Upper half of a greased worm gearbox in a window cleaning robot. Datum: wheel axis, joint plane z = 0 through the worm's axis, which runs along y at x = -25.2.

- Wheel: 44.8 mm across, z = ±4. Shaft: 7.95 mm, up to z = 8; its 10 mm collar ends at z = 2 and wants 0.4 mm end play.
- Upper bush: 11.1 mm body, 4.5 mm long; flange 14 x 1.5 mm.
- Worm bearing: 13 mm across, y = -16.2 to -21.2, 88 N thrust either way.
- Worm: 8.8 mm across. Behind the bearing it carries a 7 mm clip, and it ends at y = -23.2.
- Motor can: 27.7 mm across, from y = 19.3 to 57.1; the nose on its face is 10 mm across and 2.5 mm long. The face has two vents, 2.6 mm wide and 6.6 mm high, centred 9.7 mm to either side of the axis. The one on the wheel's side must open into the gearbox; the other stays shut.
- Lower half: 2.5 mm dowels at (-13.25, -22.95) and (0, 26.5); bosses for 2.9 mm screws at (17, ±24), (-36.5, -22.5), (-44.4, 42.5) and (-6, 42.5).
- A circuit board lies at z = 10.5, except over the motor.
- 100,000 a year.

One moulding shuts the gearbox and holds bush, bearing and motor down, so their seats stay in line with each other. It is injection-moulded ABS, and with the joint at the worm's axis every half-round seat draws straight out of the mould.

A bell with 1.7 mm walls and a 1.8 mm ribbed roof covers the wheel. The bush's seat starts at z = 3.9, so its flange ends at 2.4 and leaves the collar its 0.4 mm. The boss round it ends at 10.1, just under the board.

The bearing lies between two cheeks with 0.03 mm at each face, which pass its thrust into the housing. An arch over the can, with 0.2 mm round it, keeps the motor in its cradle. A window joins the inner vent to the gears' room, and a bulkhead shuts the outer one.

One dowel has a round hole and the other a slot, so that shrinkage can't jam the lid. Five ears 2 mm thick take the screws.

CAD program (build123d, mm):

```python
"""Gear lid. Shuts a greased gearbox, carries the upper bush, and holds the ball bearing and the motor down in their seats.

It is drawn where it sits in the robot: the wheel's axis is at x = 74, y = 0, and the joint plane at z = 40."""

import math
from build123d import *

DISC_X = 74
WALL = 2
DRAFT = 0.6
SCREW = dict(d=2.9, length=9.5, head_d=5.5, head_h=2.4, pilot=2.3, clear=3.2, boss=6.2)
EAR_D = 7.4
MODULE = 0.8
TEETH = 54
WORM_PITCH_D = 7.2
BEARING = dict(bore=4, d=13, width=5, inner_ring=6.9, outer_ring=7.4)  # 624
WORM_SHOULDER = -13
BEARING_FRONT = -16.2
BEARING_BACK = BEARING_FRONT - BEARING["width"]
WORM_TAIL = BEARING_BACK - 2
WHEEL_R = MODULE * TEETH / 2
WORM_X, Z_AXIS = DISC_X - WHEEL_R - WORM_PITCH_D / 2, 40
BUSH = dict(bore=8, d=11, flange=14, length=4.5)
BUSH_FLANGE_T = 1.5
END_PLAY = 0.4
Z_COLLAR_TOP = 42
Z_HIGH_BUSH = Z_COLLAR_TOP + END_PLAY + BUSH_FLANGE_T
MOTOR_D = 27.7
MOTOR_L = 37.8
MOTOR_Y = 19.3
MOTOR_BOSS_D = 10
MOTOR_VENT_R = 9.7
GEARBOX_R, GEARBOX_WALL, Z_HOUSING = 23.2, 1.7, 45.5
TUNNEL_W = 11.2
TUNNEL_Y = (BEARING_FRONT + 1.9, MOTOR_Y - 1.9)
CHEEK_D, HOUSING_END = 10, WORM_TAIL - 0.8
CRADLE_R, CRADLE_Y, CRADLE_T, CRADLE_SPAN = MOTOR_D / 2 + 0.2, 42.5, 3, 38.4
CRADLE_SCREWS = [(WORM_X - CRADLE_SPAN / 2, CRADLE_Y), (WORM_X + CRADLE_SPAN / 2, CRADLE_Y)]
WHEEL_SCREWS, BEARING_SCREW = [(91, 24), (91, -24)], (37.5, -22.5)
LID_SCREWS = [*WHEEL_SCREWS, BEARING_SCREW, *CRADLE_SCREWS]
DOWEL_R, DOWEL_ANGLES, DOWEL_D = 26.5, (240, 90), 2.5
CHAMBER_WALL = 1.8
ALONG_WORM = Pos(WORM_X, 0, Z_AXIS) * Rot(-90, 0, 0)


def outline(points):
    """A closed outline through (x, y) corners; a third number rounds that corner."""
    with BuildSketch() as sketch:
        with BuildLine():
            Polyline(*[p[:2] for p in points], close=True)
        make_face()
        for x, y, radius in (p for p in points if len(p) == 3):
            fillet(sketch.vertices().sort_by_distance((x, y, 0))[0], radius)
    face = sketch.face()
    return face if face.normal_at().Z > 0 else -face


def rectangle(x0, x1, y0, y1, radius=0):
    return outline([(x, y, radius) if radius else (x, y) for x, y in ((x0, y0), (x1, y0), (x1, y1), (x0, y1))])


def slot(start, end, width):
    run = Vector(*end) - Vector(*start)
    with BuildSketch() as sketch:
        with Locations(Vector(*start) + run / 2):
            SlotCenterToCenter(run.length, width, rotation=math.degrees(math.atan2(run.Y, run.X)))
    return sketch.face()


def turned(points):
    """The solid that a section of (radius, height) corners sweeps about Z."""
    return Solid.revolve(Plane.XZ * outline(points), 360, Axis.Z)


def drafted(face, root, tip, draft=DRAFT):
    """A wall, rib or pocket with that outline at the height root, which narrows toward tip."""
    way = (0, 0, abs(tip - root))
    solid = Solid.extrude_taper(face, way, draft) if draft else Solid.extrude(face, way)
    return Pos(0, 0, root) * (solid if tip > root else solid.mirror(Plane.XY))


def pin(d, root, tip, at=(0, 0), draft=DRAFT):
    """A boss or hole of diameter d at the height root, which narrows toward tip."""
    plane = Plane((*at, root), x_dir=(1, 0, 0), z_dir=(0, 0, 1 if tip > root else -1))
    high = abs(tip - root)
    return Solid.make_cone(d / 2, d / 2 - high * math.tan(math.radians(draft)), high, plane) if draft else Solid.make_cylinder(d / 2, high, plane)


def along_worm(d, y0, y1):
    return ALONG_WORM * pin(d, y0, y1, draft=0)


def polar(radius, angle):
    return radius * math.cos(math.radians(angle)), radius * math.sin(math.radians(angle))


def dowel_holes(d, near, far, low):
    """A hole and a slot, which takes up the two mouldings' difference in length."""
    give = (Vector(*far) - Vector(*near)).normalized() * 0.25
    return [pin(d, low, low + WALL, near, 0), drafted(slot(Vector(*far) - give, Vector(*far) + give, d), low, low + WALL, 0)]


DOWELS = [(DISC_X + x, y) for x, y in (polar(DOWEL_R, angle) for angle in DOWEL_ANGLES)]


def gearbox(grow, root, tip):
    """The room round a worm and its wheel, or with grow the wall round it."""
    tunnel = rectangle(WORM_X - TUNNEL_W / 2 - grow, WORM_X + TUNNEL_W, TUNNEL_Y[0] - grow, TUNNEL_Y[1] + grow)
    return pin(2 * (GEARBOX_R + grow), root, tip, (DISC_X, 0)).fuse(drafted(tunnel, root, tip))


def bearing_housing(tip):
    """The blocks round the ball bearing and round the clip behind it, from the gearbox's joint to the height tip."""
    sizes = ((BEARING["d"], BEARING_BACK - GEARBOX_WALL), (CHEEK_D, HOUSING_END - GEARBOX_WALL))
    blocks = []
    for d, end in sizes:
        r = d / 2 + GEARBOX_WALL
        plan = rectangle(WORM_X - r - 0.1, WORM_X + r + 0.1, end, TUNNEL_Y[0] - 0.7)
        blocks.append(drafted(plan, Z_AXIS, tip) & along_worm(2 * r, end - 1, 0) if tip > Z_AXIS else drafted(plan, tip, Z_AXIS))
    return blocks


def bulkhead(root, tip):
    """The wall before the motor's face, which shuts the face's outer vent."""
    return drafted(rectangle(WORM_X - MOTOR_VENT_R - 2.6, WORM_X, TUNNEL_Y[1], MOTOR_Y - 0.1), root, tip)


def worm_seats():
    """The rooms along a worm's axis, for the bearing between its cheeks, the motor's nose and its can."""
    cheek, seat = CHEEK_D / 2, BEARING["d"] / 2
    front, back = BEARING_FRONT + 0.03, BEARING_BACK - 0.03
    housing = turned([(0, HOUSING_END - 0.1), (cheek, HOUSING_END), (cheek, back), (seat, back), (seat, front), (cheek, front),
                      (cheek, WORM_SHOULDER), (0, WORM_SHOULDER)])
    can = turned([(0, MOTOR_Y - 0.2), (CRADLE_R, MOTOR_Y - 0.05), (CRADLE_R, MOTOR_Y + MOTOR_L), (0, MOTOR_Y + MOTOR_L)])
    return [ALONG_WORM * housing, along_worm(MOTOR_BOSS_D + 0.1, TUNNEL_Y[1] - 1, MOTOR_Y), ALONG_WORM * can]


def cooling_window(tip):
    """Joins the inner vent of the motor's face to the gearbox."""
    return drafted(rectangle(WORM_X + MOTOR_VENT_R - 2.5, WORM_X + MOTOR_VENT_R + 2.5, TUNNEL_Y[1] - 2, MOTOR_Y + 1), Z_AXIS, tip)


roof, top, hub = Z_HOUSING + CHAMBER_WALL, Z_AXIS + WALL, (DISC_X, 0)
bore, floor = BUSH["d"] / 2, Z_HIGH_BUSH + BUSH["length"] + 0.3
arm = CRADLE_SCREWS[1]
with BuildPart() as lid:
    # Ears, and the arm that leads to the arch over the can.
    with BuildSketch(Plane.XY.offset(Z_AXIS)):
        for at, goal in [*[(at, hub) for at in WHEEL_SCREWS], (BEARING_SCREW, (WORM_X, BEARING_FRONT)), (arm, (arm[0], 0)), CRADLE_SCREWS]:
            add(slot(at, goal, EAR_D))
        for at in DOWELS:
            add(slot(at, hub, DOWEL_D + 3.2))
    extrude(amount=WALL)
    arch = rectangle(CRADLE_SCREWS[0][0], arm[0], CRADLE_Y - CRADLE_T / 2 - 0.5, CRADLE_Y + CRADLE_T / 2 + 0.5)
    add(drafted(arch, Z_AXIS, Z_AXIS + MOTOR_D) & along_worm(2 * (CRADLE_R + CHAMBER_WALL), MOTOR_Y, MOTOR_Y + MOTOR_L))

    # The bell with its ribs, the bush's socket and the seats.
    add([gearbox(GEARBOX_WALL, Z_AXIS, roof), *bearing_housing(Z_AXIS + BEARING["d"]), bulkhead(Z_AXIS, Z_HOUSING)])
    add([gearbox(0, Z_AXIS, Z_HOUSING), cooling_window(Z_HOUSING - 0.5), *worm_seats()], mode=Mode.SUBTRACT)
    with Locations(hub):
        add([drafted(rectangle(*corners), roof, roof + 0.8, 0) for a in (-12, 12)
            for corners in ((-19, 19, a - 0.6, a + 0.6), (a - 0.6, a + 0.6, -19, 19))])
        add([pin(BUSH["d"] + 4, roof, floor + 1.4), pin(BUSH["d"] + 4, Z_HOUSING, Z_HIGH_BUSH)])
        add(turned([(0, Z_HIGH_BUSH), (bore + 0.45, Z_HIGH_BUSH), (bore + 0.05, Z_HIGH_BUSH + 0.4), (bore, floor - 3.2),
                    (bore, floor - 0.3), (bore - 0.3, floor), (0, floor)]), mode=Mode.SUBTRACT)
    add([pin(SCREW["clear"], Z_AXIS, top, at, 0) for at in LID_SCREWS], mode=Mode.SUBTRACT)
    add(dowel_holes(DOWEL_D + 0.08, *DOWELS, Z_AXIS), mode=Mode.SUBTRACT)

result = lid.part
```
